This cap closes the mouth of a watertight outdoor connector. It hangs under a swinging arm, turns on a central pivot and is twisted shut by a gloved hand. Heights are from the top of the shell's sealing lip.

- Lip: radius 25.8 to 26.8, running out to 31.3 at one side, 21° round from the middle of the nearer lug when the cap is locked. The gasket must be pressed 1.0 mm onto it; reaction about 110 N.
- Socket's face, inside the lip: at -1.3, out to radius 20.4. The cap must stay clear of it.
- Gasket, to be kept captive: 65 outside, 42 bore, 4 thick; its bore widens to 46 over the lower 1.5.
- Shell ramps: two, outside radius 34, with flat undersides tilted 2°. Where the cap locks, these are 5.2 below the lip and slope about 1.2° along the lugs' path. Entry gaps 17 wide at radius 31, half a turn apart; 120° of turn.
- Pivot: 4.5 mm metal shank, 6.5 long, its shoulder at +7.2, with 4.0 mm grooves 1.8 to 3.0 and 4.1 to 5.3 below it; pulled with 36 N.
- Arm: underside at +7.4 out to 26.5 from the axis, then a rib that dips to +6.8 from 30.5 outwards; upright 42.4 from the axis.

25,000 a year.

Everything here serves an even squeeze on the gasket. The cap is moulded in PA6, 79 mm across, which clears the arm's upright by 2.9 mm. Two lugs, 11 mm wide, reach in from the skirt, and their tops slope like the ramps. Windows above them let the mould form those tops without slides; they lie outside the seal, 0.8 mm clear of the lip where it runs out.

Two lugs leave the roof unsupported between them, so it is 3.4 to 3.8 mm thick over the gasket. It will still bend a little, and that squeeze needs testing.

A ring 1.3 mm thick passes through the gasket's bore. Its rim is swaged outwards with heat over the gasket's step, so the gasket cannot drop out. The program shows the rim as swaged; the mould must leave the ring straight and about 1.4 mm longer. The pivot's hole is blind, which keeps water out. It is 4.42 mm wide, with two beads that spring into the shank's grooves. Six shallow flats round the skirt give a wet glove something to turn.

The part in FreeCAD (millimetres):

```python
"""Cover. Z = 0 is the skirt's lower edge, 9.8 below the top of the shell's sealing lip when locked; the lugs lie along X."""

import math

import FreeCAD as App
import Part
from FreeCAD import Vector

DRAFT = 0.5
PLAY = 0.2
TIGHT = 0.08
EDGE = 0.4
RIM_Z = 136.8
LUG_R, LUG_W, LUG_Z, LUG_TOP = 31, 11, 1.2, 4.5
COVER_Z, COVER_R, COVER_TOP_R, COVER_H, CROWN_H, SKIRT_T = 127, 39.5, 38.6, 16, 17, 3.2
FLATS, COVER_FLAT_DEPTH, COVER_FLAT_Z, COVER_FLAT_ANGLE = 6, 0.9, 1.2, 20
GASKET_BORE = 43
GASKET_T = 4
SQUEEZE = 1
RING_T, RIM_OUT, GASKET_STEP = 1.3, 1.3, 1.5  # the rim of the cover's ring is swaged out over a step of the gasket
SHANK_D = 4.5
SHANK_L = 6.5
BEAD_D, BEADS = 4, [(-3, -1.8), (-5.3, -4.1)]  # beads in the cover lie in grooves of the pivot
ARM_W = 17
GASKET_Z = RIM_Z - SQUEEZE

AXIS = Vector(0, 0, 1)


def outline(points):
    """The face of a polygon."""
    return Part.Face(Part.makePolygon([*points, points[0]]))


def turned(points):
    """The solid of (radius, z) points about Z."""
    return outline([Vector(r, 0, z) for r, z in points]).revolve(Vector(), AXIS, 360)


def circles(shape, radius, z):
    """The circular edges of a radius at a height."""
    return [e for e in shape.Edges
            if isinstance(e.Curve, Part.Circle) and abs(e.Curve.Radius - radius) < 1e-5 and abs(e.CenterOfMass.z - z) < 1e-5]


def window_section(inset, z):
    """The outline of a lug's window, drawn in by an inset."""
    x, y, r = LUG_R - 2 * PLAY + inset, LUG_W / 2 + 2 * PLAY - inset, COVER_R - SKIRT_T - inset
    end = math.sqrt(r**2 - y**2)
    a, b, c, d = Vector(x, y, z), Vector(x, -y, z), Vector(end, -y, z), Vector(end, y, z)
    curves = [Part.LineSegment(a, b), Part.LineSegment(b, c), Part.Arc(c, Vector(r, 0, z), d), Part.LineSegment(d, a)]
    return Part.Wire([curve.toShape() for curve in curves])


def lug_windows():
    """Openings over the cover's lugs, outside the seal. Their floors are the lugs' tops, which slope with the ramps from a lead-in."""
    half = LUG_W / 2
    inset = (CROWN_H - LUG_Z) * math.tan(math.radians(2 * DRAFT))
    window = Part.makeLoft([window_section(0, CROWN_H), window_section(inset, LUG_Z)], True)
    side = [(-half - 1, LUG_TOP - 1), (1 - half, LUG_TOP), (half + 1, LUG_TOP + PLAY), (half + 1, CROWN_H), (-half - 1, CROWN_H)]
    window = window.common(outline([Vector(0, y, z) for y, z in side]).extrude(Vector(COVER_R, 0, 0)))
    return [window, window.rotated(Vector(), AXIS, 180)]


rim = [(0, GASKET_STEP), (RIM_OUT, GASKET_STEP), (RIM_OUT, PLAY), (-RING_T, PLAY)]

face, boss = GASKET_Z - COVER_Z, CROWN_H - SHANK_L - 1.5
ceiling, ring, inner = face + GASKET_T, GASKET_BORE / 2, COVER_R - SKIRT_T
cap = turned([(inner, 0), (COVER_R, 0), (COVER_TOP_R, COVER_H), (ARM_W / 2, CROWN_H), (0, CROWN_H), (0, boss), (SHANK_D, boss),
              (SHANK_D + PLAY, ceiling + 2 * PLAY), (ring - RING_T - PLAY, ceiling), *[(ring + out, face + up) for out, up in rim[::-1]],
              (ring, ceiling), (inner - 1, ceiling)])
cap = cap.makeFillet(1.4, circles(cap, COVER_TOP_R, COVER_H))
cap = cap.makeFillet(0.8, circles(cap, inner - 1, ceiling))

section = [(COVER_R - COVER_FLAT_DEPTH, COVER_FLAT_Z + 1), (COVER_R + 2, COVER_FLAT_Z - 2), (COVER_R + 2, CROWN_H), (COVER_TOP_R - COVER_FLAT_DEPTH, CROWN_H)]
flat = outline([Vector(x, -COVER_R / 3, z) for x, z in section]).extrude(Vector(0, 2 * COVER_R / 3, 0))
corner = Vector(COVER_R - COVER_FLAT_DEPTH, 0, COVER_FLAT_Z + 1)
flat = flat.makeFillet(3, [e for e in flat.Edges if e.CenterOfMass.distanceToPoint(corner) < 1e-5])
cap = cap.cut([flat.rotated(Vector(), AXIS, COVER_FLAT_ANGLE + k * 360 / FLATS) for k in range(FLATS)])

lug = Part.makeBox(inner - LUG_R + PLAY, LUG_W, LUG_TOP, Vector(LUG_R, -LUG_W / 2, LUG_Z))
cap = cap.fuse([lug, lug.rotated(Vector(), AXIS, 180)]).removeSplitter()
cap = cap.cut(lug_windows())

cap = cap.cut(Part.makeCylinder((SHANK_D - TIGHT) / 2, SHANK_L + PLAY, Vector(0, 0, CROWN_H), Vector(0, 0, -1)))
beads = [turned([(SHANK_D / 2, CROWN_H + low), (SHANK_D / 2, CROWN_H + high),
                 ((BEAD_D + TIGHT) / 2, CROWN_H + high - EDGE), ((BEAD_D + TIGHT) / 2, CROWN_H + low + PLAY)])
         for low, high in BEADS]

result = cap.fuse(beads).removeSplitter()
Part.show(result)
```
